The right panel of a model aircraft's inverted V-tail needs a leading edge that closes the gap between its two 0.6 mm plywood skins. From the panel's foremost point, the skins begin 6 mm back, where their outer faces are 8.3 mm apart and open at 19° each; the ribs start 9 mm back. The panel slopes down 31° from level and meets its mirror image on the aircraft's upright centre plane, and from there its skins run 311 mm to the outer end. It flies at up to about 25 m/s, brushes grass and hands in transport, and sits far behind the balance point, so weight counts; 300 a year.

Plywood of 0.6 mm won't bend round a nose only 8 mm deep, so the front is a solid strip. Cedar is light, shapes cleanly and takes a knock better than a sheet edge would.

The front 6 mm is a smooth curve that leaves tangent to both skins. Behind it the strip steps in by the skin's thickness and carries on for 3 mm between the skins, up to the ribs. That tongue gives each skin a glue land and lines it up flush, so little sanding is needed before paint. The whole section is 9 mm deep and about 9 mm high at the back, which comes to roughly 7 g over the panel's length.

Its section is constant, so it is profiled as a long strip and sawn. The outer end is square. The inner end is mitred 31° from square, so that it lies on the centre plane and glues face to face with the opposite strip.

The model, in build123d:

```python
"""Right tail nose, drawn with its panel laid level: x runs aft from the panel's foremost point, z up from its mid-thickness,
and y toward the outer end from the apex, where the panel meets its mirror image on the centre plane."""

from collections import namedtuple
from math import cos, radians, sin
from build123d import *

Skin = namedtuple("Skin", "up crest level ahead aft chord")  # a flat crest, then (radius, degrees) bends toward each edge
Foil = namedtuple("Foil", "upper lower chord nose hinge")
SKIN = 0.6
PLY = 3
NOSE = 6
NOSE_LAP = 3
BEND_GAP = 1
BOOM_Y = 280
BOOM_D = 20
CLAMP_WALL = 3
CLAMP_FOOT = BOOM_D / 2 + CLAMP_WALL
TAIL_CHORD = 196
TAIL_SLOPE = 31
TAIL_SKIN = Skin(1, (48, 101), 9.5, ((200, 9), (40, 10)), ((100, 5.4),), TAIL_CHORD)
TAIL = Foil(TAIL_SKIN, TAIL_SKIN._replace(up=-1, level=-TAIL_SKIN.level), TAIL_CHORD, 0, (131, 0))
TAIL_END = BOOM_Y / cos(radians(TAIL_SLOPE)) - CLAMP_FOOT - PLY  # where the sheeting ends, from the apex


def sind(angle):
    return sin(radians(angle))


def cosd(angle):
    return cos(radians(angle))


def window(x0, x1, y0, y1, radius=0):
    """A rectangle between two corners."""
    with BuildSketch() as sketch:
        with Locations(((x0 + x1) / 2, (y0 + y1) / 2)):
            RectangleRounded(abs(x1 - x0), abs(y1 - y0), radius) if radius else Rectangle(abs(x1 - x0), abs(y1 - y0))
    return sketch.sketch


def tangent(skin, slope):
    return Vector(cosd(slope), skin.up * sind(slope))


def inward(skin, slope):
    return Vector(sind(slope), -skin.up * cosd(slope))


def course(skin, inset=0):
    """(point, slope) wherever a flat meets a bend, from the nose strip to the trailing edge."""
    halves = []
    for way, start, bends, end in ((-1, skin.crest[0], skin.ahead, NOSE), (1, skin.crest[1], skin.aft, skin.chord)):
        point, slope, marks = Vector(start, skin.level), 0, []
        for radius, turn in bends:
            point += tangent(skin, slope) * way * BEND_GAP * bool(marks)
            centre = point + inward(skin, slope) * radius
            marks.append((point, slope))
            slope -= way * turn
            point = centre - inward(skin, slope) * radius
            marks.append((point, slope))
        halves.append([*marks, (point + tangent(skin, slope) * ((end - point.X) / cosd(slope)), slope)])
    return [(point + inward(skin, slope) * inset, slope) for point, slope in halves[0][::-1] + halves[1]]


def spans(skin, inset=0):
    """(start, end, slope at the start, bend radius or 0) of each flat and bend."""
    marks = course(skin, inset)
    return [(p, q, a, (q - p).length / 2 / sind((a - b) / 2) if a != b else 0) for (p, a), (q, b) in zip(marks, marks[1:])]


def skin_edges(skin, inset=0):
    return [Edge.make_tangent_arc(p, tangent(skin, slope), q) if radius else Edge.make_line(p, q) for p, q, slope, radius in spans(skin, inset)]


def nose_edge(foil):
    (top, a), (bottom, b) = course(foil.upper)[0], course(foil.lower)[0]
    return Edge.make_spline([bottom, Vector(0, foil.nose), top], [-tangent(foil.lower, b), Vector(0, 1), tangent(foil.upper, a)])


def between(first, second, front=None):
    """The section between two runs of edges, closed at both ends."""
    with BuildSketch() as sketch:
        with BuildLine():
            add([*first, *second, front or Edge.make_line(first[0] @ 0, second[0] @ 0)])
            Line(first[-1] @ 1, second[-1] @ 1)
        make_face()
    return sketch.sketch


def inside(foil, front, back):
    """What lies between the skins from one station to another."""
    with BuildSketch() as sketch:
        add(between(skin_edges(foil.upper, SKIN), skin_edges(foil.lower, SKIN)))
        add(window(front, back, -50, 50), mode=Mode.INTERSECT)
    return sketch.sketch


def nose_section(foil):
    with BuildSketch() as sketch:
        with BuildLine():
            add(nose_edge(foil))
            Polyline(course(foil.upper)[0][0], course(foil.upper, SKIN)[0][0], course(foil.lower, SKIN)[0][0], course(foil.lower)[0][0])
        make_face()
        add(inside(foil, 0, NOSE + NOSE_LAP))
    return sketch.sketch


def strip(section, length, start=0):
    """A section drawn out along the span."""
    with BuildPart() as piece:
        with BuildSketch(Plane.XZ.offset(-start)):
            add(section)
        extrude(amount=-length)
    return piece.part


MITRE_STOCK = 10
APEX = Plane((0, 0, 0), z_dir=(0, cosd(TAIL_SLOPE), sind(TAIL_SLOPE)))

with BuildPart() as nose:
    add(strip(nose_section(TAIL), TAIL_END + MITRE_STOCK, -MITRE_STOCK))
    split(bisect_by=APEX)

result = nose.part
```
